When a robot's rubber track crosses a stair edge, the belt is pushed up between its last two wheels against two sharp frame plates. A skid has to take that push.

Datum: the belt's inner face under the tail wheel's axle; distances forward and up.
- Frame plates: 6 mm thick, inner faces 29 mm either side of the middle, lower edges 7 mm up, from 77 mm forward. Each has 5.5 mm holes at 90 and 166 mm, 14.5 mm up.
- Wheels: radius 39 mm, axles at 0 and 213 mm; the tail wheel can move 9 mm forward.
- A tensioner block passes 20 mm above the belt.
- Belt teeth: 4 mm high, 24 mm wide, in the middle.
- Load: 310 N on one edge, belt moving, with grit and water.
- The belt must run clear when not pushed up.
- 120 a year.

HDPE slides on wet rubber and does not corrode, so the skid is milled from it in one piece.

Its sole is 70 mm wide and 6 mm thick and covers both plates' edges. It bears directly on them, so from 77 mm forward the 310 N goes into the plates, not the screws. Behind that the sole overhangs the plates' ends, and a push at 53 mm levers on the two front screws with 310 x 24 / 89 = 84 N, or 42 N each, which is little for M5 in HDPE. Its face stays 1 mm off the belt, and a groove 28 mm wide and 4 mm deep lets the teeth through with 1 mm above them while the belt runs free. When it is pushed up against the sole, that 1 mm is used up and the teeth's tips slide on the groove's floor too.

A tongue 58 mm wide fits between the plates and reaches 19.5 mm up, just under the tensioner block. It is tapped M5 from both sides at the plates' holes.

The sole runs from 53 to 188 mm, which leaves 1.6 mm between its upper corner and the front wheel's rim. Edges towards the belt have 1.5 mm chamfers.

The model, in CadQuery:

```python
"""Ground skid. The origin is the brief's datum: x runs forward, y down (so heights above the belt are negative) and z across the track."""

import math
import cadquery as cq

TOOTH_H = 4
WHEEL_R = 39
LANE = (14, 24)
PLATE_IN = 29
PLATE_T = 6
PLATE_OUT = PLATE_IN + PLATE_T
RING_R = 32
SOLE, TONGUE, SCREWS = (53, 188), (53, 175), (90, 166)  # along its run of the belt
SHOE_GAP, SHOE_SCREW_IN, SHOE_DEPTH = 1, 14.5, 19.5  # from the belt's inner face

PITCH = {3: 0.5, 4: 0.7, 5: 0.8, 6: 1, 8: 1.25, 10: 1.5}


def block(x0, x1, y0, y1, half):
    """A box between two x and two y, centred across the track."""
    return cq.Workplane("XY", origin=(x0, y0, 0)).box(x1 - x0, y1 - y0, 2 * half, centered=(False, False, True))


def tapped(d, length):
    """Threads at their major diameter: blind, past the screws' tips."""
    pitch, r = PITCH[d], d / 2
    thread, core = length + 1.5 * pitch, r - pitch / 2
    drilled = thread + 2 * pitch
    tip = drilled + core * math.tan(math.radians(20))
    return (
        cq.Workplane("XZ")
        .polyline([(0, 0), (r, 0), (r, -thread), (core, -thread), (core, -drilled), (0, -tip)])
        .close()
        .revolve(360, (0, 0), (0, 1))
    )


# Covers both plates' edges where a kerb or stair presses the belt in
edge = RING_R - WHEEL_R
skid = (
    block(*SOLE, edge, -SHOE_GAP, PLATE_OUT)
    .union(block(*TONGUE, -SHOE_DEPTH, edge, PLATE_IN))
    .cut(block(*SOLE, -TOOTH_H - SHOE_GAP, 0, LANE[0]))  # the teeth's way
    .faces(">Y")
    .edges()
    .chamfer(1.5)
)
for x in SCREWS:
    screw = tapped(5, 16).translate((x, -SHOE_SCREW_IN, PLATE_OUT))
    skid = skid.cut(screw).cut(screw.mirror("XY"))

result = skid
```
